- Carries the push and pull of a linear servo sideways to a thin elastic tube that runs parallel to it, 10.86 mm away. The tube must be free to turn.
- Servo end: a flat shoulder of 5.8 mm diameter with an M3 stud, 6 mm long, and a nut 5.5 mm across flats.
- Tube end: a swivel with a 1.30 mm journal. Its two end faces are 2.47 mm apart and hold a loose washer on each side of this part, 2.2 mm across and 0.1 mm thick. Wanted end float: 0.07 mm.
- The rear faces at both ends lie in one plane.
- The next tube is 2.6 mm away, with a like arm that comes in at 48° to this one and moves independently.
- Load at the tube: 9 N either way, 30 N if the servo stalls.
- 30 a year; indoor air.

Two tubes 2.6 mm apart set the width at the tip: at 2.3 mm, two neighbouring arms pass with 0.3 mm between them. From there the arm widens to a 6.8 mm boss round the 3.2 mm stud hole, following the bending moment. Beside the nut the stress is about 9 x 7.9 / (5.7 x 2.5² / 6) = 12 MPa, and 40 MPa at stall, which cast acrylic stands for a short time.

The outline is laser-cut from 2.5 mm sheet. Sheet thickness varies too much for a float of 0.07 mm, so the tip is milled to 2.2 mm: 2.47 - 2.2 - 0.2 = 0.07 mm. Cast sheet sold as 2.5 mm can measure less than 2.2 mm, so it is measured before cutting, and only sheet of at least 2.4 mm is used; at 2.4 mm the stress beside the nut is 13 MPa, and 43 MPa at stall. The step starts 1.5 mm behind the hole's centre, clear of the washer, with a 0.2 mm blend at its root.

The 1.35 mm swivel hole is drilled in the same set-up as the milling.

CAD program (CadQuery, mm):

```python
"""Leg arm. Tapers inward, so that the six tips pass one another."""

import math
import cadquery as cq

THIN_SHEET = 2.5                    # nominal thickness of the arm's sheet
M3_HOLE = 3.2
PAIR_ANGLES = (0, 120, 240)
SEATS = [(angle, side) for angle in PAIR_ANGLES for side in (-1, 1)]
SERVO_RADIUS, SERVO_SPACING = 13.5, 11.4
GUIDE_RADIUS = 3.8
LEG_SPREAD = 20
ARM_BOSS, ARM_TIP = 6.8, 2.3
ARM_TIP_THICK, ARM_STEP, ARM_STEP_BLEND = 2.2, 1.5, 0.2     # the tip is milled to size, from sheet that measures at least 2.4
FERRULE_HOLE = 1.35


def round_axis(radius, angle):
    """A point at this radius, at an angle from the y axis toward -x."""
    return cq.Vector(-radius * math.sin(math.radians(angle)), radius * math.cos(math.radians(angle)), 0)


def seat(angle, side, radius=SERVO_RADIUS):
    return round_axis(radius, angle) + round_axis(side * SERVO_SPACING / 2, angle + 90)


def guide_hole(angle, side):
    return round_axis(GUIDE_RADIUS, angle + side * LEG_SPREAD)


def arm_to(angle, side):
    """Length of an arm from its servo to its leg."""
    return (guide_hole(angle, side) - seat(angle, side)).Length


LEG_ARM_LONG = arm_to(*SEATS[0])

slope = math.acos((ARM_BOSS - ARM_TIP) / 2 / LEG_ARM_LONG)
out = cq.Vector(math.cos(slope), math.sin(slope), 0)
root, tip = out * (ARM_BOSS / 2), cq.Vector(LEG_ARM_LONG, 0, 0) + out * (ARM_TIP / 2)

step = (
    cq.Workplane("XY")
    .box(ARM_BOSS, ARM_BOSS, THIN_SHEET, centered=(False, True, False))
    .edges("|Y").fillet(ARM_STEP_BLEND)
    .translate((LEG_ARM_LONG - ARM_STEP, 0, ARM_TIP_THICK))
)

arm = (
    cq.Workplane("XY")
    .moveTo(root.x, root.y)
    .threePointArc((-ARM_BOSS / 2, 0), (root.x, -root.y))
    .lineTo(tip.x, -tip.y)
    .threePointArc((LEG_ARM_LONG + ARM_TIP / 2, 0), (tip.x, tip.y))
    .close()
    .moveTo(0, 0).circle(M3_HOLE / 2)
    .moveTo(LEG_ARM_LONG, 0).circle(FERRULE_HOLE / 2)
    .extrude(THIN_SHEET)
    .cut(step)
)

result = arm
```
